Design the part that holds a rear ball bearing on a motor shaft and carries the motor's magnetic ring. Stations run forwards from the shaft's rear end. The shaft has an M12 × 0.5 thread over its first 1.9 mm, a run-out groove to 3.0 mm, then an 11.995 mm journal. The bearing's inner ring, 12 mm in bore, starts at 4.1 mm and must be clamped forwards; its seals must stay untouched. The magnetic ring, 32 × 37 × 1 mm, has its rear face at −2.0 mm. Inside it turns another ring on a hub 28.6 mm across, which reaches forward to −0.5 mm. In front stands a fixed plate at 2.3 mm with a 15 mm hole, and screw heads on a 32 mm circle reach back to 1.6 mm. Fixed posts leave a space 37.9 mm across. The shaft turns at 3,030 rpm, in a dry space. Yearly need: 1,200.

One turned piece can be both nut and ring carrier. Its M12 × 0.5 thread is 2 mm long, and a sleeve runs on from it to the bearing. The sleeve is 13.8 mm across, so it presses on the inner ring only and passes the plate's 15 mm hole with 0.6 mm all round. Behind the bearing its bore is 12.015 mm, a close pilot on the journal, because a fine thread alone would let the magnetic ring run out.

The disc is dished 2 mm deep and 30 mm wide. That lets the two magnetic rings lie one round the other, with 0.7 mm between the moving parts at the side and 0.5 mm at the floor. The floor is 1 mm thick, which leaves 0.6 mm to the screw heads. A 31.97 mm step centres the ring for bonding.

Two 1.5 mm holes on a 21 mm circle take a pin spanner. The thread is set with medium thread locker: the shaft reverses, and a hub that worked loose would unclamp the bearing and shift the magnetic ring. Free-cutting steel keeps the fine thread clean and the turning quick.

CAD program (CadQuery, mm):

```python
"""Rotor hub A. Screws on the shaft and clamps the rear bearing's inner ring; dished, so that the motor's code ring lies round the output's

The part's z runs forwards from the motor's code ring's rear face, 2 mm behind the shaft's rear end.
The stations run from the actuator's rear face; the shaft begins there at 10.5
"""

import cadquery as cq

# Cover, board and carrier
board_z = 5.2
# Encoders
inner_code_width = 1
outer_code_bore, outer_code_od, outer_code_width = 32, 37, 1
# Bearings and seals
rear_bearing_bore = 12  # 6701

BREAK = 0.15  # broken edge
SLIP = 0.03  # play of a bonded seat
JOURNAL_PLAY = 0.005  # of a ground one
SEAT_PLAY = 0.02  # of a pilot that is pushed in by hand
AIR = 0.5  # least room between turning and standing faces
BOARD = 1.6
STANDOFF = 6
OUTPUT_READER_ROOM, MOTOR_READER_ROOM = 1.2, 1.7  # board to code ring: a reader of 0.9 or 1.1 and its air gap
HUB_PLATE = 0.8
HUB_SET = 0.2  # the tube hub can be set forward by so much
HUB_FLOOR = 1
HUB_THREAD = 2
SPANNER_HOLE = 1.5  # for a pin spanner, in the rotor hub and the bearing nut
CARRIER_LIP = 1.2
SPRING = 0.6  # the wave spring's fitted height; pressed flat on the carrier's lip, it is the rotor's rear stop

# Cover and electronics
board_front = board_z + BOARD
carrier_z = board_front + STANDOFF

# Tube and encoders
inner_code_z = board_front + OUTPUT_READER_ROOM
outer_code_z = board_front + MOTOR_READER_ROOM
hub_front = inner_code_z + inner_code_width + HUB_PLATE
tube_step_z = hub_front + HUB_SET
shaft_z = tube_step_z + AIR
hub_holes = rear_bearing_bore + 9  # pitch circle

# Carrier, rear bearing and brake
spring_z = carrier_z + CARRIER_LIP
rear_bearing_z = spring_z + SPRING
rear_journal = rear_bearing_bore - JOURNAL_PLAY

# Radii of the hub
thread = rear_bearing_bore / 2
pilot = (rear_journal + SEAT_PLAY) / 2
sleeve = (rear_bearing_bore + 1.8) / 2
dish = (outer_code_bore - 2) / 2
ring_seat = (outer_code_bore - SLIP) / 2
rim = outer_code_od / 2

# Heights in the part's own frame
seat = outer_code_width
shaft_end = shaft_z - outer_code_z
floor = shaft_end + HUB_FLOOR
end = shaft_end + HUB_THREAD
front = rear_bearing_z - outer_code_z

hub = (
    cq.Workplane("XZ")
    .polyline([
        (dish, 0),
        (ring_seat - BREAK, 0),
        (ring_seat, BREAK),
        (ring_seat, seat),
        (rim, seat),
        (rim, floor - BREAK),
        (rim - BREAK, floor),
        (sleeve, floor),
        (sleeve, front),
        (pilot + 0.2, front),
        (pilot, front - 0.2),
        (pilot, end),
        (thread, end),
        (thread, shaft_end),
        (dish, shaft_end),
    ])
    .close()
    .revolve(360, (0, 0), (0, 1))
)

spanner_holes = (
    cq.Workplane("XY")
    .pushPoints([(hub_holes / 2, 0), (-hub_holes / 2, 0)])
    .circle(SPANNER_HOLE / 2)
    .extrude(floor)
)

result = hub.cut(spanner_holes)
```
